One side of a push plate hangs by this part from a roof rail. Heights are from the floor; x runs rearward from the front of the plate's frame.

- Frame: two tube rails, 80 deep (x 0 to 80) and 40 high, centred at 551 and 859. A 3 mm sheet covers the front, up to 975.
- Roof rail: a channel open towards the middle, its lips 460 from the middle. With the plate back it reaches from x -1,108 to 392. The plate travels 1,000 forward.
- Rollers: two, bought, 52.5 in diameter, with M16 studs 18 long, on axes at 1,012.5. They seat, over 3 mm of shims, 453 from the middle.
- A roof beam beside the part ends 429 from the middle; a bridge below it rises to 974.

A cylinder pushes with 5 kN at 551 while the load resists at about 120. Keep the plate upright. 80 a year.

Pushing at 551 against a load at 120 gives 5 kN × 0.43 m = 2.15 kN m, which wants to tip the plate. Only the rollers' spacing holds it. The rail is 1,500 long and the stroke 1,000, so I set them 440 apart, at x -88 and 352. Each then takes 4.9 kN.

The part is a T of 15 mm S355 plate, laser-cut, with the M16 studs screwed into it. The head is 62 high, from 978 to 1,040, so it passes over the front sheet and the bridge. Behind the leg the rear roller's lever is 272: 4.9 kN × 272 / 9,600 mm³ gives 139 MPa.

The leg stands on the lower rail and is notched from the front for the upper one. Behind the notch a web of 45 runs past the rail. With the front sheet welded on, web and sheet share the moment as a pair, 104 apart, at about 31 MPa in the web.

CAD program (build123d, mm):

```python
"""Hanger. Its leg ties the pusher's two upper rails, and its head holds two rollers far apart, which keep the plate upright against a low load.
Here the front of the plate's frame lies at x -552, and y 0 is the middle of the part's thickness."""

import math
from build123d import *

SIDES = (-1, 1)  # front and back, or low and high
CUT = Mode.SUBTRACT
SCAN_SLOT = (380, 104, 190)  # half width, foot and head of a slot low in the front sheet
WIRE_OFF = 19
ROOF_Z = 1045
UPRIGHT_T = 15
PUSH_AT = (-345, 545)
PUSH_DROOP = 3.4
PUSH_EYE = 95
PUSH_PIN = (PUSH_AT[0] - PUSH_EYE * math.cos(math.radians(PUSH_DROOP)), PUSH_AT[1] + PUSH_EYE * math.sin(math.radians(PUSH_DROOP)))
VALVE_Z = 840
PUSHER_X = -512
PUSHER_TUBE = (80, 40)
PUSHER_Z = (58, 995)
PLATE_TOP = 975
PUSHER_RAILS = (PUSHER_Z[0] + PUSHER_TUBE[1] / 2, SCAN_SLOT[2] + 30, PUSH_PIN[1], VALVE_Z + WIRE_OFF)
TRACK_SECTION = (65, 30, 6)
TRACK_Z = ROOF_Z - TRACK_SECTION[0] / 2
TRACK_ROLLER_STUD = 16
TRACK_ROLLER_X = (-640, -200)


def polygon(corners):
    """A face; a third number rounds that corner."""
    face = Face(Wire.make_polygon([c[:2] for c in corners]))
    for corner in corners:
        if len(corner) > 2:
            face = face.fillet_2d(corner[2], [face.vertices().sort_by_distance(corner[:2])[0]])
    return face


def outline(*corners, mode=Mode.ADD):
    add(polygon(corners), mode=mode)


def holes(diameter, places):
    with Locations(*places):
        Circle(diameter / 2, mode=CUT)


front, back = (PUSHER_X + s * PUSHER_TUBE[0] / 2 for s in SIDES)
low, high = (PUSHER_RAILS[-1] + s * (PUSHER_TUBE[1] / 2 + 0.2) for s in SIDES)
foot, web = PUSHER_RAILS[-2] + PUSHER_TUBE[1] / 2, back + 45
nose, tail, chin, top = TRACK_ROLLER_X[0] - 28, TRACK_ROLLER_X[1] + 28, PLATE_TOP + 3, ROOF_Z - 5
with BuildPart() as part:
    with BuildSketch(Plane.XZ):
        outline((front, foot), (back - 8, foot), (web, low - 30), (web, high + 5), (back, high + 55, 20), (back, chin, 15), (tail, chin, 20), (tail, top, 20),
                (nose, top, 20), (nose, chin, 20), (front, chin), (front, high), (back, high), (back, low), (front, low))
        holes(TRACK_ROLLER_STUD, [(x, TRACK_Z) for x in TRACK_ROLLER_X])
    extrude(amount=UPRIGHT_T / 2, both=True)

result = part.part
```
